- Holds the motor that rolls a robot's claw, inside the claw's housing.
- Datum: the claw's roll axis at the motor's mounting face; x forward, z up.
- Housing: 52 mm wide inside, open from z = −28 to 50. Its floor and cover each have holes for M4 screws at x = 4, z = 14 and −20.
- Roll motor: behind the datum, axis at z = 33, 32 mm across. Pilot 16 × 2 mm, four M3 threads 6 mm deep on a 26 mm circle.
- Its pinion's hub starts at x = 10. The pinion meshes at x = 18 to 28 with a gear on the roll axis, 33 mm between centres.
- A second motor, 26 mm across, turns on the roll axis and passes right through.
- Load: 8.3 Nm peak from the motor, and 920 N at the teeth.
- 100 a year.

A plate across the whole housing is the simplest seat, since floor and cover can both be screwed to it. It is 52 mm wide and 77.8 mm high, 0.1 mm short at top and bottom so that it slides in.

The pinion's hub leaves 10 mm in x. Taking 8 mm keeps 2 mm free and gives the M4 screws, tapped 9 mm into each edge, a middle line at x = 4. M3 × 12 screws then reach 4 mm into the motor.

The 16 mm seat is reamed, because it sets the gear centres. A 28 mm hole lets the inner motor turn with 1 mm all round. Between the two holes 11 mm of metal remains. At peak torque each M3 carries 8.3 Nm / 13 mm / 4 = 160 N sideways. The teeth, 23 mm ahead of the motor's face, also tip the motor with 920 N × 23 mm = 21 Nm. The far pair of screws lies 25 mm from the rim it tips on, so each of them is pulled with about 21 Nm / 25 mm / 2 = 420 N. A stainless M3 of class 70 yields at 450 MPa × 5.03 mm² = 2.3 kN, so they hold.

6061-T6 is milled from one side and tapped in both edges. One weakness stays: the M4 holes' play adds to the gear centres, so some claws need setting by hand.

CAD program (FreeCAD, mm):

```python
"""Motor bulkhead."""

import math
import FreeCAD as App
import Part
from FreeCAD import Vector

GEARMOTOR_BOLTS = 26
CLAW_HALF = 26
CLAW_LOW = -28
CLAW_HIGH = 50
BULKHEAD_X = 100
RING_POST_X = 21
BULKHEAD_T = 8
ROLL_MODULE = 1
ROLL_TEETH = 48
PINION_TEETH = 18
ROLL_MOTOR_Z = ROLL_MODULE * (ROLL_TEETH + PINION_TEETH) / 2
GEAR_COVER_SCREWS = [(147, 40), (BULKHEAD_X + 4, 14)]
CLAW_SCREWS = GEAR_COVER_SCREWS + [(147, -22), (BULKHEAD_X + 4, -20), (RING_POST_X + 4, 14), (RING_POST_X + 4, -20)]
GRIP_MOTOR_D = 26
PITCH = {2: 0.4, 2.5: 0.45, 3: 0.5, 4: 0.7, 5: 0.8, 6: 1, 8: 1.25, 10: 1.5, 12: 1.75, 16: 2}  # ISO 261
CLEAR = {2: 2.4, 2.5: 2.9, 3: 3.4, 4: 4.5, 5: 5.5, 6: 6.6, 8: 9}  # ISO 273
LEAD_IN = 0.4
X, Y, ORIGIN = Vector(1, 0, 0), Vector(0, 1, 0), Vector(0, 0, 0)


def polar(r, degrees):
    return (r * math.cos(math.radians(degrees)), r * math.sin(math.radians(degrees)))


def bolt_circle(d, count, middle, start=45):
    """Spots around middle, in its y, z plane."""
    spots = [polar(d / 2, start + 360 * k / count) for k in range(count)]
    return [middle + Vector(0, a, b) for a, b in spots]


def holes(shape, spots, way, d, depth):
    """Cuts holes that enter at spots."""
    for spot in spots:
        shape = shape.cut(Part.makeCylinder(d / 2, depth, spot, way))
    return shape


def clearance(shape, spots, way, m, depth):
    return holes(shape, spots, way, CLEAR[m], depth)


def tapped_blind(shape, spots, way, m, depth):
    """The core runs two pitches deeper than the thread."""
    shape = holes(shape, spots, way, m, depth)
    return holes(shape, spots, way, m - PITCH[m], depth + 2 * PITCH[m])


def reamed(shape, spots, way, d, depth):
    """Holes with a 90 degree countersink at the mouth."""
    shape = holes(shape, spots, way, d, depth)
    for spot in spots:
        shape = shape.cut(Part.makeCone(d / 2 + LEAD_IN, d / 2, LEAD_IN, spot, way))
    return shape


def bulkhead_screws(shape, start, end):
    for hand in (-1, 1):
        spots = [Vector(x - start, hand * CLAW_HALF, z) for x, z in CLAW_SCREWS if start < x < end]
        shape = tapped_blind(shape, spots, Y * -hand, 4, 9)
    return shape


roll_motor = Vector(0, 0, ROLL_MOTOR_Z)

bulkhead = Part.makeBox(BULKHEAD_T, 2 * CLAW_HALF, CLAW_HIGH - CLAW_LOW - 0.2, Vector(0, -CLAW_HALF, CLAW_LOW + 0.1))
bulkhead = holes(bulkhead, [ORIGIN], X, GRIP_MOTOR_D + 2, BULKHEAD_T)
bulkhead = reamed(bulkhead, [roll_motor], X, 16, BULKHEAD_T)
bulkhead = clearance(bulkhead, bolt_circle(GEARMOTOR_BOLTS, 4, roll_motor), X, 3, BULKHEAD_T)
bulkhead = bulkhead_screws(bulkhead, BULKHEAD_X, BULKHEAD_X + BULKHEAD_T)

result = bulkhead
Part.show(result)
```
